Fixed foot of a welding robot; a turret turns on it through a reducer. Datum: floor and turning axis, x rearward. 400 a year, indoors, among spatter.
- Plinth 550 × 450 mm; four M16 anchors on a 300 mm square.
- Reducer's fixed face: 140 mm across, at height 107; eight M10 threads on a 112 mm circle, 8 mm pin at x = 56. Grease must reach it from outside.
- Turning parts sweep radius 136 above height 130, and 88 above 115; turret underside at 163.
- Guide tube, 48 mm, on the axis; its flange bears upward at height 78, four M5 on a 64 mm circle.
- Connector plate 176 × 90, upright at x = 205, centre height 53; M5 at y = -81, 0, 23, 81, each 38 above and below centre. Its plugs need guarding.
- Turn stop, heights 141 to 161: two M10 at y = ±45 on face x = 180; 28 kN sideways at radius 125.
- Cable clamps: M6 from below at height 68, x = 165, y = -30 and 15.
- Tilting moment 3.2 kN m.

The base must stay stiff under 3.2 kN m, and its weight harms nothing, so I cast it in iron. Sand moulds with cores suit 400 a year and give the pedestal and connector box in one piece.

The foot is 376 mm square and 24 mm thick, which leaves metal outside the anchors. The pedestal's recess widens upward from 139 mm radius and stays 4 mm clear of the turning parts. Its floor is a 16 mm deck on four 10 mm ribs, thickened to 29 mm between the reducer's seat and the screw heads below. A 4 mm deep bore centres the reducer.

The stop's sideways force goes into a 40 mm slot through a solid boss behind the pedestal, so its two screws take no shear. They must be tight all the same: the force acts 55 mm ahead of the boss's face, and 28 kN × 55 mm = 1.5 kN m tries to turn the stop. Over the 105 mm from a screw to the far end of the stop's cross bar that is a pull of up to 15 kN, which an M10 holds. Behind the connector plate's face two cheeks run back to x = 282 and guard the plugs. A rib under the roof carries the cable clamps. A drilled way brings grease up under the reducer, and four 8 mm holes drain the recess.

The model, in build123d:

```python
"""Base."""

import math
from functools import cache
from typing import NamedTuple
from build123d import *

STOCK = 2.5  # left on a casting's machined faces
DRAFT = 1.5
LEAD_IN = 0.6  # chamfer of bores and spigots
TIGHT = 0.02  # of a bearing's inner ring or a dowel
RING_GROOVE = (2.8, 1.5)
SUB = Mode.SUBTRACT
PITCH = {3: 0.5, 4: 0.7, 5: 0.8, 6: 1.0, 8: 1.25, 10: 1.5, 12: 1.75}
CLEAR = {3: 3.4, 4: 4.5, 5: 5.5, 6: 6.6, 8: 9, 10: 11}
HEAD = {3: 5.5, 4: 7, 5: 8.5, 6: 10, 8: 13, 10: 16}
BIG_PORT, BIG_PORT_SEAT = (14, 1.5), 22  # thread and spot face of the grease ports of axis 1


class Holes(NamedTuple):
    """Like holes that enter one face; the face's z points out of the metal."""

    face: Plane
    spots: list
    d: float
    depth: float  # of the full diameter or the thread
    pitch: float = 0  # tapped
    reamed: bool = False
    sink: tuple = ()  # counterbore: diameter, depth

    @property
    def drill(self):
        return round(self.d - self.pitch + 0.001, 1) if self.pitch else round(self.d - (0.5 if self.d > 13 else 0.2) * self.reamed, 1)

    @property
    def drilled(self):
        return self.depth + 3 * self.pitch + 0.5 * self.reamed

    def seats(self, above=0.0, frame=Location()):
        return [frame * self.face.location * Pos(x, y, above) for x, y in self.spots]


def tapped(face, spots, m, depth, pitch=None):
    return Holes(face, spots, m, depth, pitch or PITCH[m])


def clearance(face, spots, m, depth, sunk=0):
    return Holes(face, spots, CLEAR[m], depth, sink=(HEAD[m] + 1.5, sunk) if sunk else ())


def dowel_hole(face, spot, d, sink=()):
    return Holes(face, [spot], d, round(1.25 * d + 1), reamed=True, sink=sink)


def big_port(face, depth):
    """A grease port of axis 1, and its way."""
    thread = tapped(face, [(0, 0)], BIG_PORT[0], 13, BIG_PORT[1])
    return thread, Holes(face, [(0, 0)], thread.drill, depth)


def origin_mark(face):
    """A dot on one side of a joint. It is in line with its mate on the other side when the axis stands at 0"""
    return Holes(face, [(0, 0)], 3, 0.8)


def ring_step(d):
    """The step at the mouth of a bore that holds an O-ring round its pilot."""
    return d + 2 * RING_GROOVE[0], RING_GROOVE[1]


def circle_of(pcd, count, start=0.0, centre=(0, 0)):
    return [polar(pcd / 2, start + k * 360 / count, centre) for k in range(count)]


def polar(r, angle, centre=(0, 0)):
    return centre[0] + r * math.cos(math.radians(angle)), centre[1] + r * math.sin(math.radians(angle))


def corners(x, y, centre=(0, 0)):
    return [(centre[0] + i * x, centre[1] + k * y) for i, k in ((1, 1), (-1, 1), (-1, -1), (1, -1))]


def plan(z, x=0, y=0):
    """Looks up; its coordinates are x, y."""
    return Plane((x, y, z), (1, 0, 0), (0, 0, 1))


def under(z, x=0, y=0):
    """Looks down; its coordinates are x, -y."""
    return Plane((x, y, z), (1, 0, 0), (0, 0, -1))


def near(y, x=0, z=0):
    """Looks toward -y; its coordinates are x, z."""
    return Plane((x, y, z), (1, 0, 0), (0, -1, 0))


def far(y, x=0, z=0):
    """Looks toward +y; its coordinates are x, -z."""
    return Plane((x, y, z), (1, 0, 0), (0, 1, 0))


def rear(x, y=0, z=0):
    """Looks toward +x; its coordinates are y, z."""
    return Plane((x, y, z), (0, 1, 0), (1, 0, 0))


def front(x, y=0, z=0):
    """Looks toward -x; its coordinates are -y, z."""
    return Plane((x, y, z), (0, -1, 0), (-1, 0, 0))


def flipped(points):
    return [(p[0], -p[1], *p[2:]) for p in points]


def outline(plane, points):
    """A closed sketch through corners (x, y) or (x, y, radius)."""
    if sum(a[0] * b[1] - a[1] * b[0] for a, b in zip(points, [*points[1:], points[0]])) < 0:
        points = points[::-1]
    spots, turns = [Vector(p[0], p[1]) for p in points], []
    for k, p in enumerate(points):
        here, a, b = spots[k], (spots[k - 1] - spots[k]).normalized(), (spots[(k + 1) % len(spots)] - spots[k]).normalized()
        r, half = p[2] if len(p) > 2 else 0, math.radians(a.get_angle(b)) / 2
        turns.append((here + a * (r / math.tan(half)), here + (a + b).normalized() * (r / math.sin(half) - r), here + b * (r / math.tan(half))) if r else (here, None, here))
    edges = []
    for (start, middle, end), following in zip(turns, turns[1:] + turns[:1]):
        if middle:
            edges.append(Edge.make_three_point_arc(start, middle, end))
        if (following[0] - end).length > 1e-6:
            edges.append(Edge.make_line(end, following[0]))
    return Face(Wire(edges)).moved(plane.location)


def oblong(plane, x0, x1, y0, y1, r=0):
    return outline(plane, [(x0, y0, r), (x1, y0, r), (x1, y1, r), (x0, y1, r)])


def disc(plane, r, centre=(0, 0)):
    return Face(Wire.make_circle(r, Plane(plane.from_local_coords((*centre, 0)), plane.x_dir, plane.z_dir)))


def turn(points, plane=Plane.XY, mode=Mode.ADD):
    """Revolves the half section (radius, height) about the plane's z."""
    revolve(outline(Plane(plane.origin, plane.x_dir, -plane.y_dir), points), Axis(plane.origin, plane.z_dir), mode=mode)


def bore(face, *steps):
    """Sinks a stepped bore, (diameter, depth) from the mouth inward, with a lead-in at each step."""
    points, top = [(0, 0.0)], 0
    for d, depth in steps:
        points += [(d / 2 + LEAD_IN, -top), (d / 2, -top - LEAD_IN), (d / 2, -depth)]
        top = depth
    turn([*points, (0, -top)], face, SUB)


def face_off(face, sketch=None, r=400, height=2 * STOCK):
    """Takes the machining stock off a face."""
    extrude(sketch or disc(face, r), height, mode=SUB)


def drill(*sets):
    """Sinks holes, with their drill points, threads and counterbores."""
    for h in sets:
        point = h.drill / 2 / math.tan(math.radians(59))
        mouth = [(h.sink[0] / 2, 0), (h.sink[0] / 2, -h.sink[1]), (h.d / 2, -h.sink[1])] if h.sink else [(h.d / 2, 0)]
        pilot = [(h.drill / 2, -h.depth), (h.drill / 2, -h.drilled)] if h.drill < h.d else []
        tool = Solid.revolve(outline(Plane.XZ, [(0, 0), *mouth, (h.d / 2, -h.depth), *pilot, (0, -h.drilled - point)]), 360, Axis.Z)
        add([tool.moved(seat) for seat in h.seats()], mode=SUB)


class Reducer(NamedTuple):
    """A reducer with its own output bearing. Origin on the flange's seat, output toward +z."""

    name: str
    ratio: float
    grams: float
    flange: float
    flange_z: tuple
    bolts: tuple  # circle, count, thread
    spigot: float
    body: float
    body_z: tuple
    output: float
    output_z: float
    out_bolts: tuple
    shaft: tuple  # the input's steps: diameter, from, to
    hollow: float = 0
    rings: tuple = ()  # bores of the O-rings under the flange and in the output face

    @property
    def spots(self):
        return circle_of(self.bolts[0], self.bolts[1], 180 / self.bolts[1])

    @property
    def out_spots(self):
        return circle_of(self.out_bolts[0], self.out_bolts[1], 180 / self.out_bolts[1])

    @property
    def out_holes(self):
        return tapped(plan(self.output_z), self.out_spots, self.out_bolts[2], 2 * self.out_bolts[2])

    @property
    def dowel(self):
        return self.out_bolts[0] / 2, 0


REDUCER_1 = Reducer("cycloidal reducer, hollow, size 50, 32.54 to 1, 490 N m, tilting moment 1764 N m, 3528 N m for a moment", 32.54, 14600, flange=222, flange_z=(0, 20), bolts=(204, 8, 10), spigot=176, body=176, body_z=(-12, 48),
                    output=140, output_z=56, out_bolts=(112, 8, 10), shaft=((116, -24, -14), (72, -14, 50)), hollow=52, rings=(182, 80))
MAIN_DOWEL = 8
PIN_COLLAR_SEAT = (12, 2.2)
FOOT, FOOT_H, FOOT_R = 376, 24, 16
ANCHOR_SQUARE, ANCHOR_HOLE = 300, 18  # for four M16 anchors
PEDESTAL_R, PEDESTAL_H, PEDESTAL_BLEND = 153, 161, 18
BOX_HALF, BOX_END, BOX_TOE, BOX_TOP = 114, 282, 30, 145  # connector box, its back sloping at 45 degrees
BOX_WALL_X, BOX_WALL = 205, 12  # seat of the connector plate
PLATE_W = 176
PLATE_H = 90
PLATE_Z = 53
RECESS_R, DECK_Z, DECK_T = 139, 96, 16
CARRIER_SEAT, CARRIER_RIM, DECK_BOSS_Z, DECK_BOSS_R = 107, 111, 78, 72
GUIDE_D = 48
STOP_R, TURN_STOP_Z, TURN_STOP_SCREWS = 125, 141, 90  # circle of the turret's stop pin; seat of the stop that it meets, and the span of its screws
STOP_BOSS_X, STOP_BOSS_HALF, STOP_SLOT, STOP_SLOT_R = 180, 64, 40, 9  # the boss behind the pedestal that holds that stop in a slot, which is rounded below it
INLET_Z, INLET_RIB, GREASE_WELL, GREASE_RISER = 92, 12, (76, 3), 33  # grease enters under reducer 1 and leaves above it
SOCKET_YS, SOCKET_BUNDLES = (-57, -5), (29, 15)  # the power and the signal socket, and the clamp that squeezes the three cables of each before they twist
BASE_CLAMP_X, BASE_CLAMP_Z, CLAMP_RIB = 165, 68, (145, 177, -60, 25)  # the clamps' seat, and the rib under the roof that bears it
CLAMP_BAND = 1
CLAMP_LINER = 2.5
CLAMP_EAR = 9
PLATE_FACE = rear(BOX_WALL_X, 0, PLATE_Z)
LID_Y = 52
PLATE_SPOTS, LID_SPOTS = corners(40.5, 38, (-40.5, 0)), corners(29, 38, (LID_Y, 0))
STOP_FACE = rear(STOP_BOSS_X, 0, (TURN_STOP_Z + PEDESTAL_H) / 2)
GUIDE_SPOTS = circle_of(64, 4, 45)
INLET_FACE = far(PEDESTAL_R - 3, 0, INLET_Z)


def clamp_reach(d):
    """From the middle of a loop clamp: down to its seat, and across to its screw."""
    r = d / 2 + CLAMP_LINER + CLAMP_BAND
    return r, r + CLAMP_EAR


BASE_HOLES = {
    "anchors": Holes(plan(FOOT_H), corners(ANCHOR_SQUARE / 2, ANCHOR_SQUARE / 2), ANCHOR_HOLE, FOOT_H + 4),
    "drains": Holes(plan(DECK_Z), circle_of(224, 4, 20), 8, DECK_T + 2),
    "carrier": clearance(under(DECK_BOSS_Z), REDUCER_1.out_spots, 10, CARRIER_RIM - DECK_BOSS_Z),
    "dowel": dowel_hole(plan(CARRIER_SEAT), REDUCER_1.dowel, MAIN_DOWEL - TIGHT, PIN_COLLAR_SEAT),
    "guide": tapped(under(DECK_BOSS_Z), GUIDE_SPOTS, 5, 13),
    "plate": tapped(PLATE_FACE, PLATE_SPOTS, 5, 11),
    "lid": tapped(PLATE_FACE, LID_SPOTS, 5, 11),
    "stop": tapped(STOP_FACE, circle_of(TURN_STOP_SCREWS, 2), 10, 22),
    "clamps": tapped(under(BASE_CLAMP_Z), flipped([(BASE_CLAMP_X, y + clamp_reach(d)[1]) for y, d in zip(SOCKET_YS, SOCKET_BUNDLES)]), 6, 12),
    **dict(zip(("grease", "grease way"), big_port(INLET_FACE, INLET_FACE.origin.Y - GREASE_RISER - 1))),
    "grease riser": Holes(plan(CARRIER_SEAT), [(0, GREASE_RISER)], 8, CARRIER_SEAT - INLET_Z),
    "origin": origin_mark(front(2.3 - PEDESTAL_R, 0, PEDESTAL_H - 8)),
}


@cache
def base_outer():
    with BuildPart() as box:
        extrude(oblong(plan(-STOCK), 60, BOX_END, -BOX_HALF, BOX_HALF, 6), BOX_TOP + 10, taper=1)
        slope = [(0, -10), (BOX_END + 10, -10), (BOX_END + 10, BOX_TOE - 10), (BOX_END + BOX_TOE - BOX_TOP, BOX_TOP, 20), (0, BOX_TOP)]
        extrude(outline(near(0), slope), 200, both=True, mode=Mode.INTERSECT)
        inside = BOX_HALF - BOX_WALL + 1  # two cheeks guard the plugs
        extrude(oblong(under(BOX_TOP), BOX_WALL_X - 5, 330, -inside, inside, 10), BOX_TOP + 10, taper=1, mode=SUB)
    with BuildPart() as base:
        extrude(oblong(plan(-STOCK), -FOOT / 2, FOOT / 2, -FOOT / 2, FOOT / 2, FOOT_R), FOOT_H + STOCK, taper=2)
        fillet(base.faces().sort_by(Axis.Z)[-1].edges(), 3)
        toe = PEDESTAL_R + PEDESTAL_BLEND + 2
        turn([(0, 10), (toe, 10), (toe, FOOT_H), (PEDESTAL_R, FOOT_H, PEDESTAL_BLEND), (PEDESTAL_R - 2.5, PEDESTAL_H, 2), (0, PEDESTAL_H)])
        add(box.part)
        extrude(oblong(plan(PEDESTAL_H), STOP_R - 5, STOP_BOSS_X + STOCK, -STOP_BOSS_HALF, STOP_BOSS_HALF, 5), -38, taper=-DRAFT)
        extrude(oblong(PLATE_FACE.offset(STOCK), -PLATE_W / 2, PLATE_W / 2, -PLATE_H / 2, PLATE_H / 2, 6), -10)
        rim = CARRIER_RIM + STOCK  # the reducer's recess, with its seat
        turn([(0, 170), (RECESS_R + 3, 170), (RECESS_R, DECK_Z, 6), (83, DECK_Z, 4), (82, rim), (67.5, rim), (67, CARRIER_SEAT + STOCK), (0, CARRIER_SEAT + STOCK)], mode=SUB)
        extrude(oblong(plan(INLET_Z + INLET_RIB), -INLET_RIB, INLET_RIB, 70, RECESS_R + 6), -INLET_RIB, taper=-10)  # round the grease way
    return base.part


@cache
def base_room():
    roof, boss = DECK_Z - DECK_T, DECK_BOSS_Z - STOCK
    with BuildPart() as room:
        hole = GUIDE_D / 2 - STOCK
        turn([(0, -STOCK), (RECESS_R + 2, -STOCK), (RECESS_R, roof, 8), (DECK_BOSS_R + 3, roof), (DECK_BOSS_R, boss), (hole, boss), (hole, CARRIER_RIM), (0, CARRIER_RIM)])
        extrude(oblong(plan(-STOCK), 90, BOX_WALL_X - BOX_WALL - 3, -BOX_HALF + BOX_WALL, BOX_HALF - BOX_WALL, 10), roof + STOCK, taper=1)
        extrude(oblong(plan(roof - 5), 150, BOX_WALL_X - BOX_WALL - 5, -98, 98, 8), 27)
        extrude(oblong(PLATE_FACE.offset(STOCK), -82, 82, -31, 31, 8), -30)  # window
        for angle in (65, 135, 225, 295):  # ribs under the deck
            rib = Plane((0, 0, 0), (*polar(1, angle), 0), (*polar(1, angle - 90), 0))
            extrude(outline(rib, [(DECK_BOSS_R + 6, roof + 1), (RECESS_R + 5, roof + 1), (RECESS_R + 5, 30)]), 5, both=True, mode=SUB)
        extrude(oblong(plan(BASE_CLAMP_Z), *CLAMP_RIB, 4), 40, taper=-DRAFT, mode=SUB)
    return room.part


with BuildPart() as base:
    add(base_outer())
    add(base_room(), mode=SUB)
    face_off(under(0))
    face_off(under(DECK_BOSS_Z), r=DECK_BOSS_R + 4)
    face_off(plan(CARRIER_RIM), r=86)
    face_off(PLATE_FACE, oblong(PLATE_FACE, -PLATE_W / 2 - 1, PLATE_W / 2 + 1, -PLATE_H / 2 - 1, PLATE_H / 2 + 1))
    bore(plan(CARRIER_RIM), (REDUCER_1.output, CARRIER_RIM - CARRIER_SEAT), (GREASE_WELL[0], CARRIER_RIM - CARRIER_SEAT + GREASE_WELL[1]))
    face_off(INLET_FACE, r=BIG_PORT_SEAT / 2)
    extrude(oblong(rear(STOP_R), -STOP_SLOT / 2, STOP_SLOT / 2, TURN_STOP_Z - STOP_SLOT_R, PEDESTAL_H + 2 * STOP_SLOT_R, STOP_SLOT_R), BOX_WALL_X - STOP_R, mode=SUB)
    face_off(plan(TURN_STOP_Z), oblong(plan(TURN_STOP_Z), STOP_BOSS_X, BOX_WALL_X, -BOX_HALF - 1, BOX_HALF + 1), height=30)
    bore(under(DECK_BOSS_Z), ring_step(GUIDE_D), (GUIDE_D, CARRIER_SEAT - DECK_BOSS_Z + 1))
    drill(*BASE_HOLES.values())

result = base.part
```
